- Encloses the drive stage of a benchtop pipetting machine, between plinth and sliding deck, against spills and fingers.
- Datum: plinth's top face, under the pipetting head's axis; x right, y back, z up.
- Plinth: 276 x 332 mm, centred on y 12, flat but for a gutter 3 mm deep in front of the column. Holes of 4.5 mm, reached from below, at (±112, -78) and (±112, 56). Four 8 mm drains, at (±50, -100) and (±50, 66), let out what gets under the cover.
- Column behind: flat face at y 76, 252 mm wide. A foam strip, 246 x 6 mm and 2 mm thick, seals the joint.
- Saddle: 192 x 112 mm, centred on y -6, comes up through the cover to z 61 and moves 4.5 mm to front and back.
- Roof on the saddle: underside at z 61. Its skirt, 220 x 140 mm inside, hangs to z 58.8.
- Stage parts fill x ±105, from y -90 to the column, up to z 49.
- Up to 50 ml spilt; wiped with 70% ethanol; no working load.
- 200 a year.

What matters here is the gap round a moving saddle, which must let it travel but keep liquid out.

- **Form:** a hood 252 mm wide and 58 mm high with 3 mm walls, open below and behind. It is cast in polyurethane and painted, which at 200 a year avoids an injection mould.
- **Opening:** 195 x 123 mm. At the end of travel (123 - 112) / 2 - 4.5 = 1 mm is left.
- **Kerb:** 2.4 mm high round the opening. It ends 0.6 mm under the roof and overlaps the skirt by 1.6 mm, so liquid would have to climb to get in.
- **Rear edge:** the side walls reach the column, but the top between them stops 1.4 mm short of it. A flange 7 mm high squeezes the 2 mm foam by 30%.
- **Fixing:** four bosses joined to the side walls hold cast-in M4 brass inserts, because machine screws from below need a firmer thread than resin.
- The front leans back, with 20 mm corner radii.

CAD program (build123d, mm):

```python
"""Base cover, drawn where it stands in the machine: z 0 is the bench, 19 mm under the plinth's top face.

Many of the sizes and screws below belong to other parts of the machine.
"""

import itertools
import math
from collections import namedtuple
from build123d import *

UP, DOWN, FRONT, BACK, RIGHT, LEFT = (0, 0, 1), (0, 0, -1), (0, -1, 0), (0, 1, 0), (1, 0, 0), (-1, 0, 0)
STANDING, HANGING = (Align.CENTER, Align.CENTER, Align.MIN), (Align.CENTER, Align.CENTER, Align.MAX)


def pair(half, about=0):
    return [about - half, about + half]


def row(pitch, count, about=0):
    return [about + pitch * (k - (count - 1) / 2) for k in range(count)]


def about_each(half, middles):
    return [v for middle in middles for v in pair(half, middle)]


def grid(*axes):
    return list(itertools.product(*axes))


def facing(at, way):
    """A place whose z axis points that way."""
    return Plane(at, x_dir=BACK if way[0] else RIGHT, z_dir=way).location


FOOT_H = 4
PLINTH_T = 15
FLOOR = FOOT_H + PLINTH_T
BODY_W, BODY_BACK = 252, 160
FACE_Y = 76
COLUMN_T = 8
COLUMN_BACK = FACE_Y + COLUMN_T
SHEET = 1.5
PLATE = 12
COVER_PLAY = 0.3
RIB_D, BRIDGE_D, RIB_X = 66, 72, BODY_W / 2 - SHEET - COVER_PLAY - PLATE / 2  # ribs, bridge and tie
RIB_Y = COLUMN_BACK + RIB_D / 2  # the ribs end short of the rear cover's bends, so that its flanges can spring
SPAN = 2 * RIB_X - PLATE
DOWEL_D = 5  # dowels square the head to the deck
Guide = namedtuple("Guide", "width height length pitch holes screw car_w car_l top gap across along thread")
LIFT_GUIDE = Guide(15, 10, 222, 40, 6, 3, 32, 42, 16, 4, 25, 20, 4)
CROSS_GUIDE = Guide(12, 8, 95, 25, 4, 3, 27, 45, 13, 3, 20, 20, 3.5)
DECK_GUIDE = Guide(24, 8.5, 694, 40, 17, 4, 40, 46, 14, 3.4, 28, 15, 3.6)
RAIL_SINK = 4.5
Motor = namedtuple("Motor", "size length pilot pilot_h holes shaft reach")
LIFT_MOTOR, PUMP_MOTOR = Motor(56.4, 110, 38.1, 1.6, 47.14, 10, 315), Motor(56.4, 90, 38.1, 1.6, 47.14, 10, 65)
DECK_MOTOR, CROSS_MOTOR = Motor(42.3, 40, 22, 2, 31, 5, 24), Motor(42.3, 34, 22, 2, 31, 8, 40)
MOTOR_EAR = 5
Nut = namedtuple("Nut", "bore body length flange thick holes screw")
NUT_10, NUT_8, BALL_NUT = Nut(10, 14, 20, 30, 5, 15.6, 4), Nut(8, 10.2, 15, 22, 3.5, 11.3, 3), Nut(10, 18, 28, 36, 5, 19.8, 4)
DECK_AT = Vector(0, 0, 84)
DECK_TRAVEL, CROSS_TRAVEL = 280, 4.5
DECK_CARS = pair(44)
CHANNEL_DEPTH = 9
BUMPER_D, BUMPER_H, BUMPER_Y = 8, 6, 16
BUMPER_X = DECK_CARS[1] + DECK_TRAVEL + (DECK_GUIDE.car_l + BUMPER_D) / 2
DECK_RAIL_Z = DECK_AT.Z + CHANNEL_DEPTH
MODULE = 1
TEETH = 18
PINION_Y = 25
RACK_W = 12
RACK_H = 8
RACK_AT = Vector(0, PINION_Y + MODULE * TEETH / 2, DECK_RAIL_Z - RACK_H)
CHANNEL_BACK = RACK_AT.Y - MODULE + RACK_W
CAR_SEAT_DEPTH = 1
SADDLE_W, SADDLE_L, SADDLE_TOP = 192, 112, DECK_RAIL_Z - DECK_GUIDE.top + CAR_SEAT_DEPTH
SADDLE_AT = Vector(0, -6, SADDLE_TOP - PLATE)
RISER_X = 80
RISER_L = 96
RISER_TOP = SADDLE_AT.Z - CROSS_GUIDE.top
CROSS_T = 8
CROSS_AT = Vector(0, -(RISER_L + CROSS_T) / 2, FLOOR + 1)
CROSS_MOTOR_AT = Vector(-46, CROSS_AT.Y - CROSS_T / 2, 42)
LUG_AT = Vector(CROSS_MOTOR_AT.X, -28, 29)
CROSS_NUT_AT = Vector(LUG_AT.X, LUG_AT.Y - PLATE / 2, CROSS_MOTOR_AT.Z)
DRIP_T = 2
DRIP_FALL = 1
LIFT_DOWN = 62
LIFT_UP = 40
LIFT_RAIL_X, LIFT_RAIL_Z, LIFT_H = 40, 354, 122
LIFT_AT = Vector(0, COLUMN_BACK + LIFT_GUIDE.top + PLATE / 2, 304)
LIFT_CARS = pair(38.5, LIFT_AT.Z + LIFT_H / 2)
BRIDGE_AT = Vector(0, COLUMN_BACK + BRIDGE_D / 2, LIFT_AT.Z - LIFT_DOWN - PLATE)
TIE_D = 34
DUCTS = {"hood": -88, "low volts": -56, "mains": 56}
TIE_AT = Vector(0, COLUMN_BACK + TIE_D / 2, LIFT_AT.Z + LIFT_H + LIFT_UP)
NUT_BLOCK_D = 32
NUT_BLOCK_H = 30
NUT_BLOCK_AT = Vector(0, LIFT_AT.Y + (PLATE + NUT_BLOCK_D) / 2, LIFT_CARS[0] - NUT_BLOCK_H / 2)
CELL_H = 20
CELL_AT = NUT_BLOCK_AT + (0, 0, NUT_BLOCK_H)
LIFT_NUT_AT = CELL_AT + (0, 0, CELL_H)
LIFT_MOTOR_AT = Vector(0, NUT_BLOCK_AT.Y, BRIDGE_AT.Z)
HEAD_W = 124
HEAD_D = 90
BLOCK_H = 35
CHEEK_T = 6
HEAD_SHEET = 4
BLOCK_AT = Vector(0, 0, 220)
DRAW, BLOW_OUT, EJECT = 18, 2, 6
SEAL_AT = BLOCK_AT + (0, 0, BLOCK_H)
DRIVE_T = 8
YOKE_T = 18
DRIVE_AT = SEAL_AT + (0, 0, PLATE + BLOW_OUT + EJECT)
YOKE_AT = DRIVE_AT + (0, 0, DRIVE_T)
POST_H = 14
POST_AT = YOKE_AT + (0, 0, YOKE_T)
PUMP_NUT_AT = POST_AT + (0, 0, POST_H)
TOP_AT = PUMP_NUT_AT + (0, 0, BALL_NUT.length + DRAW)
PUMP_MOTOR_AT = TOP_AT + (0, 0, PLATE)
RODS = pair(45)
BUSH_FLANGE = (25, 40, 6)
BUSH_HOLES = 29
WALL, CORNER_R, EDGE_R, LEAN = 3, 20, 2.5, 14.5
HOOD_FACE = Plane((0, -111, 322), x_dir=RIGHT, z_dir=(0, -math.cos(math.radians(LEAN)), math.sin(math.radians(LEAN))))
SILL_X = 102
TRIM_Z = 246
BASE_TOP, BASE_FOOT, BASE_BROW = SADDLE_TOP - 3, -127, -97
BASE_WINDOW, KERB_H = (SADDLE_W + 3, SADDLE_L + 2 * CROSS_TRAVEL + 2), 2.4
STRIP, STRIP_GAP = (BODY_W - 2 * WALL, 2, 6), 1.4  # foam between base cover and column
BOSS_D = 12
LIGHT_Y = 29
BOARD_T, STANDOFF_H = 1.6, 8
CONTROLLER_HOLES = grid(row(75, 3), pair(35))
CONTROLLER = Plane((-70, COLUMN_BACK + STANDOFF_H, 142), x_dir=UP, z_dir=BACK)
LIGHT_BOARD_HOLES = grid(pair(62), [0])
LIGHT_BOARD = HOOD_FACE.shift_origin(HOOD_FACE.from_local_coords((0, LIGHT_Y, 0))).offset(5)
SUPPLY_EAR = (10, 3)
SUPPLY_AT = Plane((SPAN / 2, RIB_Y, 365), x_dir=DOWN, z_dir=LEFT)  # on the right rib, high above all liquid
INLET_AT = Vector(70, BODY_BACK, 100)
INLET_FLANGE = (50, 58, 3)
EARTH_Y, EARTH_ZS, TAG_T = 120, row(16, 4, 170), 0.8  # a screw each for the leads of inlet, supply, rear cover and column plate
COLUMN_EARTH_AT = Vector(100, COLUMN_BACK, 60)
CLIP_FOOT = 1.5
CLIP_REACH = 9
CAP, BUTTON, SUNK, TAPPING, DOWEL = "ISO4762", "ISO7380", "ISO10642", "TAPPING", "ISO2338"
INSERT_L = {3: 6, 4: 8}
Screws = namedtuple("Screws", "kind d length places")


def screws(kind, d, length, way, xs, ys, zs):
    """A pattern of screws whose heads look that way; with no way, outward to each side."""
    return Screws(kind, d, length, [facing(p, way or (RIGHT if p[0] > 0 else LEFT)) for p in grid(xs, ys, zs)])


def on_plane(kind, d, length, plane, spots):
    return Screws(kind, d, length, [plane.location * Pos(spot) for spot in spots])


def rail_holes(guide, about=0):
    return row(guide.pitch, guide.holes, about)


RIB_SIDES, CHEEK_SIDES = pair(RIB_X + PLATE / 2), pair(HEAD_W / 2 + CHEEK_T)
SCREWS = {
    "Rib screw": screws(CAP, 6, 20, DOWN, pair(RIB_X), pair(21, RIB_Y + 2), [FOOT_H + 7]),
    "Column screw": screws(SUNK, 5, 20, FRONT, pair(RIB_X), [FACE_Y], [48, 68, 290, 370, 450]),
    "Bridge screw": screws(SUNK, 5, 25, None, RIB_SIDES, row(24, 3, RIB_Y), [BRIDGE_AT.Z + PLATE / 2]),
    "Tie screw": screws(SUNK, 5, 25, None, RIB_SIDES, pair(10, TIE_AT.Y), [TIE_AT.Z + PLATE / 2]),
    "Lift rail screw": screws(CAP, 3, 12, BACK, pair(LIFT_RAIL_X), [COLUMN_BACK + LIFT_GUIDE.height - RAIL_SINK], rail_holes(LIFT_GUIDE, LIFT_RAIL_Z)),
    "Lift plate screw": screws(CAP, 3, 12, BACK, about_each(LIFT_GUIDE.across / 2, pair(LIFT_RAIL_X)), [LIFT_AT.Y + 2.5], about_each(LIFT_GUIDE.along / 2, LIFT_CARS)),
    "Nut block screw": screws(CAP, 6, 40, BACK, pair(18), [NUT_BLOCK_AT.Y + NUT_BLOCK_D / 2 - 3], pair(7.5, LIFT_CARS[0])),
    "Load cell screw": screws(CAP, 4, 35, DOWN, pair(NUT_10.holes / 2), pair(NUT_10.holes / 2, CELL_AT.Y), [NUT_BLOCK_AT.Z]),
    "Lift nut screw": screws(CAP, 4, 12, UP, pair(NUT_10.holes / 2), pair(NUT_10.holes / 2, LIFT_NUT_AT.Y), [LIFT_NUT_AT.Z + NUT_10.thick]),
    "Lift motor screw": screws(CAP, 4, 14, DOWN, pair(LIFT_MOTOR.holes / 2), pair(LIFT_MOTOR.holes / 2, LIFT_MOTOR_AT.Y), [LIFT_MOTOR_AT.Z - MOTOR_EAR]),
    "Arm screw": screws(CAP, 6, 20, None, CHEEK_SIDES, [LIFT_AT.Y], row(12, 4, sum(LIFT_CARS) / 2)),
    "Cheek screw": screws(SUNK, 5, 16, None, CHEEK_SIDES, pair(38), [SEAL_AT.Z + PLATE / 2, TOP_AT.Z + PLATE / 2]),
    "Block screw": screws(SUNK, 4, 20, UP, row(36, 3), pair(40), [SEAL_AT.Z + PLATE]),
    "Yoke screw": screws(SUNK, 4, 25, UP, row(36, 3), pair(39), [POST_AT.Z]),
    "Pump nut screw": screws(CAP, 4, 25, UP, pair(BALL_NUT.holes / 2), pair(BALL_NUT.holes / 2), [PUMP_NUT_AT.Z + BALL_NUT.thick]),
    "Pump motor screw": screws(CAP, 4, 14, UP, pair(PUMP_MOTOR.holes / 2), pair(PUMP_MOTOR.holes / 2), [PUMP_MOTOR_AT.Z + MOTOR_EAR]),
    "Bush screw": screws(CAP, 4, 14, UP, RODS, pair(BUSH_HOLES / 2), [PUMP_MOTOR_AT.Z + BUSH_FLANGE[2]]),
    "Head front screw": screws(BUTTON, 3, 10, FRONT, pair(18), [-HEAD_D / 2 - HEAD_SHEET], [SEAL_AT.Z + PLATE / 2, TOP_AT.Z + PLATE / 2]),
    "Head back screw": screws(BUTTON, 3, 10, BACK, pair(18), [HEAD_D / 2 + HEAD_SHEET], [SEAL_AT.Z + PLATE / 2, TOP_AT.Z + PLATE / 2]),
    "Riser screw": screws(CAP, 5, 20, DOWN, pair(RISER_X), pair(24), [FOOT_H + 6]),
    "Cross plate screw": screws(CAP, 5, 16, FRONT, pair(RISER_X), [CROSS_MOTOR_AT.Y], pair(9, 37)),
    "Cross rail screw": screws(CAP, 3, 8, UP, pair(RISER_X), rail_holes(CROSS_GUIDE), [RISER_TOP + CROSS_GUIDE.height - RAIL_SINK]),
    "Cross motor screw": screws(CAP, 3, 12, BACK, pair(CROSS_MOTOR.holes / 2, CROSS_MOTOR_AT.X), [-RISER_L / 2], pair(CROSS_MOTOR.holes / 2, CROSS_MOTOR_AT.Z)),
    "Cross nut screw": screws(CAP, 3, 10, FRONT, pair(NUT_8.holes / 2, CROSS_NUT_AT.X), [CROSS_NUT_AT.Y - NUT_8.thick], pair(NUT_8.holes / 2, CROSS_NUT_AT.Z)),
    "Lug screw": screws(CAP, 4, 16, UP, pair(9, LUG_AT.X), [LUG_AT.Y], [SADDLE_TOP - 4.5]),
    "Saddle screw": screws(CAP, 3, 10, UP, about_each(CROSS_GUIDE.across / 2, pair(RISER_X)), pair(CROSS_GUIDE.along / 2), [SADDLE_TOP - 5]),
    "Deck motor screw": screws(CAP, 3, 12, UP, pair(DECK_MOTOR.holes / 2), pair(DECK_MOTOR.holes / 2, PINION_Y), [SADDLE_TOP - 3.5]),
    "Deck carriage screw": screws(CAP, 3, 10, DOWN, about_each(DECK_GUIDE.along / 2, DECK_CARS), pair(DECK_GUIDE.across / 2), [SADDLE_AT.Z + 4]),
    "Deck rail screw": screws(CAP, 4, 8, DOWN, rail_holes(DECK_GUIDE), [0], [DECK_RAIL_Z - DECK_GUIDE.height + RAIL_SINK]),
    "Rack screw": screws(CAP, 3, 8, DOWN, row(138, 5), [CHANNEL_BACK - 5], [RACK_AT.Z + 4]),
    "Bumper screw": screws(BUTTON, 3, 12, DOWN, pair(BUMPER_X), [BUMPER_Y], [DECK_RAIL_Z - BUMPER_H]),
    "Drip plate screw": screws(SUNK, 3, 10, UP, pair(86), pair(40), [SADDLE_TOP + DRIP_T + DRIP_FALL]),
    "Base cover screw": screws(CAP, 4, 16, DOWN, pair(112), [-78, 56], [FOOT_H + 6]),
    "Hood screw": screws(CAP, 4, 16, BACK, pair(SILL_X), [COLUMN_BACK], [270, 517]),
    "Trim screw": screws(TAPPING, 3.5, 19, DOWN, pair(SILL_X), [-44, 54], [TRIM_Z + 7]),
    "Rear cover screw": screws(BUTTON, 3, 8, None, pair(BODY_W / 2), [90], [29, 273]),
    "Cap screw": screws(BUTTON, 3, 8, None, pair(BODY_W / 2), [90], [517]),
    "Cradle screw": on_plane(TAPPING, 3.5, 13, Plane(HOOD_FACE.offset(-WALL).origin, RIGHT, -HOOD_FACE.z_dir), grid(pair(78), [-22, -52])),
    "Light board screw": on_plane(TAPPING, 2.9, 9.5, Plane(LIGHT_BOARD.origin, RIGHT, -LIGHT_BOARD.z_dir), LIGHT_BOARD_HOLES),
    "Controller screw": on_plane(CAP, 3, 6, CONTROLLER.offset(BOARD_T), CONTROLLER_HOLES),
    "Supply screw": on_plane(CAP, 3, 10, SUPPLY_AT.offset(SUPPLY_EAR[1]), grid(pair(92), pair(20))),
    "Inlet screw": screws(SUNK, 3, 10, BACK, pair(20, INLET_AT.X), [BODY_BACK + INLET_FLANGE[2]], [INLET_AT.Z]),
    "Earth screw": screws(CAP, 4, 10, LEFT, [SPAN / 2 - TAG_T], [EARTH_Y], EARTH_ZS),
    "Column earth screw": screws(CAP, 4, 8, BACK, [COLUMN_EARTH_AT.X], [COLUMN_BACK + TAG_T], [COLUMN_EARTH_AT.Z]),
    "Head clip screw": screws(BUTTON, 3, 6, LEFT, [CHEEK_SIDES[0] - CLIP_FOOT], [24], [385]),
    "Column clip screw": screws(BUTTON, 3, 6, FRONT, [CLIP_REACH + DUCTS["hood"]], [FACE_Y - CLIP_FOOT], [430]),
    # Dowels stand on their inner ends; the left lift rail and its carriages lie against theirs
    "Rib dowel": screws(DOWEL, DOWEL_D, 20, DOWN, pair(RIB_X), [RIB_Y + 2], [FLOOR + 8]),
    "Riser dowel": screws(DOWEL, DOWEL_D, 20, DOWN, pair(RISER_X), [0], [FLOOR + 8]),
    "Rail dowel": screws(DOWEL, DOWEL_D, 10, BACK, [(LIFT_GUIDE.width + DOWEL_D) / 2 - LIFT_RAIL_X], [FACE_Y], pair(80, LIFT_RAIL_Z)),
    "Carriage dowel": screws(DOWEL, DOWEL_D, 14, FRONT, [(LIFT_GUIDE.car_w + DOWEL_D) / 2 - LIFT_RAIL_X], [LIFT_AT.Y + 4], LIFT_CARS),
    "Arm dowel": screws(DOWEL, DOWEL_D, 20, None, pair(HEAD_W / 2 - 9), [LIFT_AT.Y], LIFT_CARS),
}
INSERT_DEPTH = {"Base cover screw": PLINTH_T - 6, "Hood screw": COLUMN_T, "Cap screw": SHEET + COVER_PLAY}  # from the screw's head


def seats(at, name):
    """The places of a pattern of screws, seen from a piece that stands at `at`."""
    origin = at.location if isinstance(at, Plane) else Pos(at)
    return Locations(*(origin.inverse() * place for place in SCREWS[name].places))


def sink(d, depth):
    Cylinder(d / 2, depth, align=HANGING, mode=Mode.SUBTRACT)


def insert_seats(at, name):
    """Room for cast-in brass inserts, and for the screws' tips behind them."""
    _, d, length, _ = SCREWS[name]
    with seats(at, name):
        sink(d + 1, INSERT_DEPTH[name] + INSERT_L[d])
        sink(d + 0.2, length + 2)


def pocket(size, z, depth, spots=((0, 0),)):
    """Rounded pockets from that height down, or up if the depth is negative."""
    with BuildSketch(Plane.XY.offset(z), mode=Mode.PRIVATE) as outline:
        with Locations(*spots):
            RectangleRounded(*size)
    extrude(outline.sketch, amount=-depth, mode=Mode.SUBTRACT)


ORIGIN = Vector(0, 0, 0)


def notch(width, front, low, high):
    """An opening from `front` back to the column."""
    with Locations((0, front + FACE_Y, low)):
        Box(width, 2 * FACE_Y, high - low, align=STANDING, mode=Mode.SUBTRACT)


def base_form(inset):
    shift = inset / math.cos(math.atan((BASE_BROW - BASE_FOOT) / (BASE_TOP - FLOOR)))
    brow = BASE_BROW + shift - inset * (BASE_BROW - BASE_FOOT) / (BASE_TOP - FLOOR)
    with BuildPart() as form:
        with BuildSketch(Plane.YZ):
            Polygon((BASE_FOOT + shift, FLOOR), (FACE_Y, FLOOR), (FACE_Y, BASE_TOP - inset), (brow, BASE_TOP - inset), align=None)
        extrude(amount=BODY_W / 2 - inset, both=True)
        fillet([edge for face in form.faces().filter_by(Axis.X) for edge in face.edges().sort_by(Axis.Y)[:1]], CORNER_R - inset)
        if not inset:
            fillet(form.faces().sort_by(Axis.Z)[-1].edges().sort_by(Axis.Y)[:-1], EDGE_R)
    return form.part


with BuildPart() as cover:
    add(base_form(0))
    add(base_form(WALL), mode=Mode.SUBTRACT)
    for place in SCREWS["Base cover screw"].places:
        x, y, _ = place.position
        with Locations((x + math.copysign(3, x), y, FLOOR)):
            Box(BOSS_D + 6, BOSS_D, BASE_TOP - WALL - FLOOR, align=STANDING)
    with BuildSketch(Plane.XY.offset(BASE_TOP)):  # kerb round the saddle
        with Locations((0, SADDLE_AT.Y)):
            RectangleRounded(*(side + 2 * WALL for side in BASE_WINDOW), 1 + WALL)
    extrude(amount=KERB_H)
    pocket((*BASE_WINDOW, 1), BASE_TOP + KERB_H, KERB_H + WALL, [(0, SADDLE_AT.Y)])
    with Locations((0, FACE_Y - STRIP_GAP - WALL / 2, BASE_TOP)):  # flange for the foam strip
        Box(STRIP[0], WALL, STRIP[2] + 1, align=HANGING)
    notch(STRIP[0], FACE_Y - STRIP_GAP, BASE_TOP - WALL, BASE_TOP)
    insert_seats(ORIGIN, "Base cover screw")

result = cover.part
```
